The right front wheel of a glasshouse cart guides it, in both directions, along a steel pipe 26.9 mm across that is held by brackets reaching up to the pipe's middle. It turns at about 210 rpm under 1,560 N on two sealed ball bearings of 12 × 32 × 10 mm, with a spacer 20 mm long and 18 mm across between their inner rings and 4 mm spacers out to a fork that is 48 mm wide inside. Measured from the axle's centre, the top of the pipe lies 63 mm below and the fork's crown 99 mm above; the air is damp, and 400 wheels are needed a year.

Everything starts from the pipe. A groove of 14 mm radius takes its 13.45 mm radius with a little play, and its floor lies 63 mm from the axis. It is 12 mm deep, so the rims, at 75 mm radius, end 1.5 mm above the pipe's middle and clear the brackets. A width of 35 mm leaves 3.8 mm of flange on each side of the groove, just below the broken edges.

The hub is 40 mm long, as spacer and bearings require, with 8 mm of wall round the seats. The seats' shoulders stand 19.85 mm apart, a little less than the spacer's length, so tightening the axle doesn't pinch the bearings.

A 10 mm web joins hub and rim, with 5 mm fillets. Cast iron in a sand mould gives this dished form cheaply at 400 a year; only rim, groove and seats need the lathe.

The part in CadQuery (millimetres):

```python
"""Front wheel."""

import math
import cadquery as cq

LEAD = 0.5  # lead-in chamfer of the bearings' seats
EDGE_BREAK = 0.5
CAST_BREAK = 1
PRESS = 0.02  # interference of the bearings' pressed outer rings
FLOAT = 0.15  # end play behind a bearing, so that no pair is pinched
GROOVE_R = 14
GROOVE_DEPTH = 12
GROOVE_HALF, GROOVE_NECK = (math.sqrt(GROOVE_R**2 - (GROOVE_R - GROOVE_DEPTH + under) ** 2) for under in (0, EDGE_BREAK))  # half its width at the rim, and under the broken lips
FRONT_R, FRONT_W, FRONT_HUB, FRONT_HUB_R, FRONT_RIM_R, FRONT_WEB = 75, 35, 40, 24, 56, 10
B6201 = (12, 32, 10)

# the +z half of the section, from the bore to the groove: r, z and any chamfer
FRONT_DISH = [(FRONT_HUB_R, FRONT_HUB / 2, CAST_BREAK), (FRONT_HUB_R + 1, FRONT_WEB / 2), (FRONT_RIM_R - 1, FRONT_WEB / 2), (FRONT_RIM_R, FRONT_W / 2, CAST_BREAK)]
GROOVED_RIM = [(FRONT_R, FRONT_W / 2, 1), (FRONT_R, GROOVE_HALF + EDGE_BREAK), (FRONT_R - EDGE_BREAK, GROOVE_NECK)]
FRONT_SEAT = FRONT_HUB / 2 - B6201[2]
FRONT_POCKET = [(12.5, FRONT_SEAT - FLOAT / 2), ((B6201[1] - PRESS) / 2, FRONT_SEAT - FLOAT / 2), ((B6201[1] - PRESS) / 2, FRONT_HUB / 2, LEAD)]


def corners(profile):
    """A profile with each chamfer written out as two points."""
    points = []
    for k, point in enumerate(profile):
        if len(point) == 2:
            points.append(point)
            continue
        here = cq.Vector(*point[:2])
        for other in (profile[k - 1], profile[k + 1]):
            cut = here + (cq.Vector(*other[:2]) - here).normalized() * point[2]
            points.append((cut.x, cut.y))
    return points


upper = corners([*FRONT_POCKET, *FRONT_DISH, *GROOVED_RIM])
lower = [(r, -z) for r, z in upper[::-1]]

wheel = (
    cq.Workplane("XZ")
    .polyline(upper)
    .threePointArc((FRONT_R - GROOVE_DEPTH, 0), lower[0])
    .polyline(lower[1:], includeCurrent=True)
    .close()
    .revolve(360, (0, 0, 0), (0, 1, 0))
)

# a casting's fillets where the web meets the hub and the rim
result = (
    wheel.edges("%CIRCLE")
    .filter(lambda e: abs(abs(e.Center().z) - FRONT_WEB / 2) < 0.01)
    .fillet(5)
)
```
